To carry a laser scanner, a robot's tool flange needs a plate between it and the scanner's post. The flange is 100 mm across, with a 50 mm recess 5 mm deep, six M8 threads on 80 mm at 30°, 90° and so on, and an 8 mm dowel at 0° on the same circle; the post stands on the far side, its foot 44 mm wide and 65 mm high, centred 3 mm below the axis, with M6 threads at ±12 mm across and ±14 mm up from the axis and an 18 mm cable hole on the axis. Post and scanner weigh 2.2 kg, centred some 170 mm ahead, and 400 plates are needed a year.

The load is small, about 2.2×9.81×0.17 = 4 N m, so the plate can be thin and light: 6061 aluminium, 98 mm across and 10 mm thick. It is turned, because the spigot that centres it in the flange must run true with the face. The spigot is 4 mm high, 1 mm short of the recess's floor, so the faces meet first.

The post hides the middle of the plate, so its four M6 screws come from behind, with their heads sunk 7 mm deep from the spigot's face.

Only four of the six flange screws are used. The head of the one at 270° would run 2 mm into the post's foot, and the one opposite is left out too. The others sit in 4 mm recesses, and a reamed hole takes the dowel. A 20 mm bore lets the scanner's lead through.

CAD program (CadQuery, mm):

```python
"""Adapter plate. z = 0 is the face that lies on the flange, z points to the post, and y is up."""

import math
import cadquery as cq

EDGE_BREAK = 0.5
SLIP = 0.03
CLEAR = {3: 3.4, 4: 4.5, 5: 5.5, 6: 6.6, 8: 9, 10: 11, 12: 13.5}
FLANGE_D, FLANGE_CIRCLE, FLANGE_RECESS = 100, 80, 50  # ISO 9409-1-80-6-M8
ADAPTER = 10


def polar(r, angle):
    return r * math.cos(math.radians(angle)), r * math.sin(math.radians(angle))


def circle_of(d, count, start=0.0):
    return [polar(d / 2, start + 360 * k / count) for k in range(count)]


TOOL_SCREWS, TOOL_DOWEL = circle_of(FLANGE_CIRCLE, 6, 30), [(FLANGE_CIRCLE / 2, 0)]
HOSE_WAY = 18  # the cable hole in the post
ADAPTER_SCREWS = [p for p in TOOL_SCREWS if abs(p[0]) > 1]

# Plate and spigot, with each proud edge broken
spigot = (
    cq.Workplane("XY")
    .circle((FLANGE_RECESS - SLIP) / 2)
    .extrude(-4)
    .faces("<Z")
    .edges()
    .chamfer(EDGE_BREAK)
)
plate = (
    cq.Workplane("XY")
    .circle((FLANGE_D - 2) / 2)
    .extrude(ADAPTER)
    .edges("%CIRCLE")
    .chamfer(EDGE_BREAK)
    .union(spigot)
)

# Cable hole
plate = (
    plate.faces(">Z")
    .workplane(origin=(0, 0, 0))
    .hole(HOSE_WAY + 2)
    .edges(cq.selectors.RadiusNthSelector(0))
    .chamfer(EDGE_BREAK)
)

# Flange screws
plate = (
    plate.faces(">Z")
    .workplane(origin=(0, 0, 0))
    .pushPoints(ADAPTER_SCREWS)
    .cboreHole(CLEAR[8], 14, 4)
)

# Dowel hole
plate = (
    plate.faces(">Z")
    .workplane(origin=(0, 0, 0))
    .pushPoints(TOOL_DOWEL)
    .hole(8.02)
)

# Post screws
plate = (
    plate.faces("<Z")
    .workplane(origin=(0, 0, 0))
    .rarray(2 * 12, 2 * 14, 2, 2)
    .cboreHole(CLEAR[6], 11, 7)
)

result = plate
```
